A camera aircraft's removable arm needs a beam between its bolted joint and its motor. Distances run outward from the joint face.

- The joint's sleeve has a 20.2 mm bore and reaches to 32 mm. Its 3 mm pin enters from the left side, looking outward, at 27 mm.
- Other fittings fill the first 13.5 mm.
- The motor bracket clamps on a 20 mm seat from 247 to 275 mm; nothing may pass 275 mm. Its 3 mm pin enters from below at 261 mm.
- A connector holder of 17.7 mm diameter goes into the joint end, and three leads run the whole length.
- The motor stands at 315 mm, lifts 35 N and twists with 0.76 N m.
- Outdoor use; keep it light and cheap.
- 200 a year.

The beam must fit two 20 mm seats, pass a 17.7 mm holder and carry 35 N. That points to stock round tube, 20 mm outside with a 1 mm wall, which leaves an 18 mm bore. In 6061-T6 it is sawn to length, drilled in a V block and anodised.

The largest free bending moment is at the sleeve's end: 35 N x 283 mm = 9.9 N m. With a section modulus of 270 mm³ that is 37 MPa, far below yield.

The tube runs from 13.5 to 275 mm, so it is 261.5 mm long. Each pin gets a 3.1 mm hole through one wall only. The side hole, 13.5 mm from the joint end, lies on the neutral axis. The lower hole, 247.5 mm from that end, is in a stretched or pressed wall, but only 54 mm from the motor, where the moment is under 2 N m.

CAD program (FreeCAD, mm):

```python
"""Middle outer tube. X runs outward from the tube's joint end, 13.5 mm out from the joint face; Z is up.
MOTOR_R and FLANGE_R count from the aircraft's centre, 170 mm inward of that face."""

import FreeCAD as App
import Part
from FreeCAD import Vector

DOWEL_HOLE = 3.1
TUBE_D, TUBE_WALL = 20, 1
MOTOR_R = {"corner": 515, "middle": 485}
FLANGE_R = {"corner": 300, "middle": 170}
ROOT_R = {"corner": 40, "middle": 31}
CLAMP_R = {"corner": (48, 94), "middle": (37, 66)}
SPIGOT = 11
PIN_AT = 27
LINER_RIM_T = 1
PLUG_GAP = 0.5
TUBE_GAP = 2 * LINER_RIM_T + PLUG_GAP
TUBE_END = -40
CAP_X = (-62, -46)
POD_DOWEL_X = sum(CAP_X) / 2
RADIO_X = 217
RADIO_SADDLES = 34
UP = Vector(0, 0, 1)
DOWN = Vector(0, 0, -1)
FORWARD = Vector(0, -1, 0)
BACK = Vector(0, 1, 0)


def arm_tube_sizes(kind, outer, radio=False):
    """Where the tube starts along the arm, its length, and its holes: how far from that start, and through which wall.
    Holes in the top or bottom wall lie at the ends, where the arm hardly bends; the others are on its neutral axis."""
    joint = FLANGE_R[kind]
    if outer:
        start, end = joint + SPIGOT + TUBE_GAP, MOTOR_R[kind] + TUBE_END
        holes = [(joint + PIN_AT, BACK), (MOTOR_R[kind] + POD_DOWEL_X, DOWN if kind == "middle" else UP)]
    else:
        start, end = ROOT_R[kind], joint + SPIGOT
        holes = [(CLAMP_R[kind][0], DOWN), (joint - PIN_AT, FORWARD)] + radio * [(RADIO_X + RADIO_SADDLES / 2, BACK)]
    return start, end - start, [(x - start, wall) for x, wall in holes]


def make_tube(length, holes=(), diameter=TUBE_D, wall=TUBE_WALL):
    origin, along = Vector(0, 0, 0), Vector(1, 0, 0)
    tube = Part.makeCylinder(diameter / 2, length, origin, along)
    tube = tube.cut(Part.makeCylinder(diameter / 2 - wall, length, origin, along))
    for x, side in holes:
        tube = tube.cut(Part.makeCylinder(DOWEL_HOLE / 2, diameter, Vector(x, 0, 0), side))
    return tube


result = make_tube(*arm_tube_sizes('middle', True)[1:])
Part.show(result)
```
